- Guards a toothed belt and two pulleys that run on the front of a motor plate.
- Datum: the motor's axis and the plate's front face; positions are (along, up) in mm.
- Plate: 8 mm thick, from −38 to 123 along and ±37.5 up. Its edges should be hidden.
- Three posts stand 52 mm out from the plate, with M4 threads in their ends, at (−26, 0), (17, 29) and (117, −20).
- The turning shaft reaches 34 mm out.
- Behind the plate lies a housing that the cover mustn't touch. With the motor in its running place, an end plate stands at 126 mm along.
- The machine's base is 40 mm below the axis.
- It must withstand a knock or a hand leaning on it, and come off with one hand tool.
- Yearly need: 1,000.

A guard of this shape is a box with one open side, and 1,000 a year suits laser-cut and folded sheet. I use 1.2 mm DC01 steel, painted, which stands knocks.

The outside is 165 × 79 mm. That leaves 0.8 mm between the walls and the plate's edges, 1 mm to the end plate and 0.5 mm to the base. The box is 60.7 mm deep over all: its front rests on the posts, and its walls run back past the plate's front by 7.5 mm. That hides all but the last 0.5 mm of the plate's edges, which is the gap left to the housing.

The ends are folded first. Top and bottom then lap over their edges with a 0.2 mm seam, so the corners close without welding. The bends have a 1.2 mm inside radius. Three 4.5 mm holes in the front take the M4 screws, and a single key removes the cover.

CAD program (build123d, mm):

```python
"""Belt cover. z = 0 is the outer face, 53.2 mm out from the plate's front.

x runs along and y up from the middle of that face, which lies 42.5 mm along from the motor's axis and level with it.
MOTOR_AT and POSTS_AT are (along, up) from the machine's end and base.
"""

from build123d import *

CLEAR = {3: 3.4, 4: 4.5, 5: 5.5}
HOUSING_W = 53
HOUSING_SIDE = HOUSING_W / 2
MOTOR_AT = (40, 40)
PLATE_T = 8
PLATE_FACE = HOUSING_SIDE + PLATE_T
POSTS_AT = [(14, 40), (57, 69), (157, 20)]
POST_L = 52
GUARD_X, GUARD_L, GUARD_H, GUARD_T, GUARD_R, GUARD_SEAM = 27, 165, 79, 1.2, 1.2, 0.2
GUARD_FACE = PLATE_FACE + POST_L + GUARD_T
GUARD_DEEP = GUARD_FACE - GUARD_X


def near(x, y, z):
    return Plane((x, y, z), x_dir=(1, 0, 0), z_dir=(0, -1, 0))


GUARD_SCREWS = [(y - GUARD_L / 2, z - MOTOR_AT[1]) for y, z in POSTS_AT]
GUARD_END_W = GUARD_H - 2 * (GUARD_T + GUARD_SEAM)


def flange_section(t, r, height):
    """A bend and its flange, in a sketch whose origin is the outer corner: the base runs along +x, the flange along -y."""
    with BuildSketch() as section:
        with Locations((t + r, -t - r)):
            Circle(t + r)
            Circle(r, mode=Mode.SUBTRACT)
        Rectangle(t + r, t + r, align=(Align.MIN, Align.MAX), mode=Mode.INTERSECT)
        with Locations((0, -t - r)):
            Rectangle(t, height - t - r, align=(Align.MIN, Align.MAX))
    return section.sketch


# Top and bottom lap over the edges of the ends, and the corners are left unwelded
bend = GUARD_T + GUARD_R
with BuildPart() as cover:
    with BuildSketch():
        Rectangle(GUARD_L - 2 * bend, GUARD_H - 2 * bend)
        with Locations(*GUARD_SCREWS):
            Circle(CLEAR[4] / 2, mode=Mode.SUBTRACT)
    extrude(amount=-GUARD_T)
    for turn, reach, fold, wall in [(a, GUARD_L, GUARD_H, GUARD_END_W) for a in (0, 180)] + [(a, GUARD_H, GUARD_L, GUARD_L) for a in (90, 270)]:
        side = Plane(Rot(0, 0, turn) * near(-reach / 2, 0, 0).location)
        extrude(side * flange_section(GUARD_T, GUARD_R, GUARD_DEEP), amount=fold / 2 - bend, both=True)
        with Locations(side.location * Pos(0, -bend)):
            Box(GUARD_T, GUARD_DEEP - bend, wall, align=(Align.MIN, Align.MAX, Align.CENTER))

result = cover.part
```
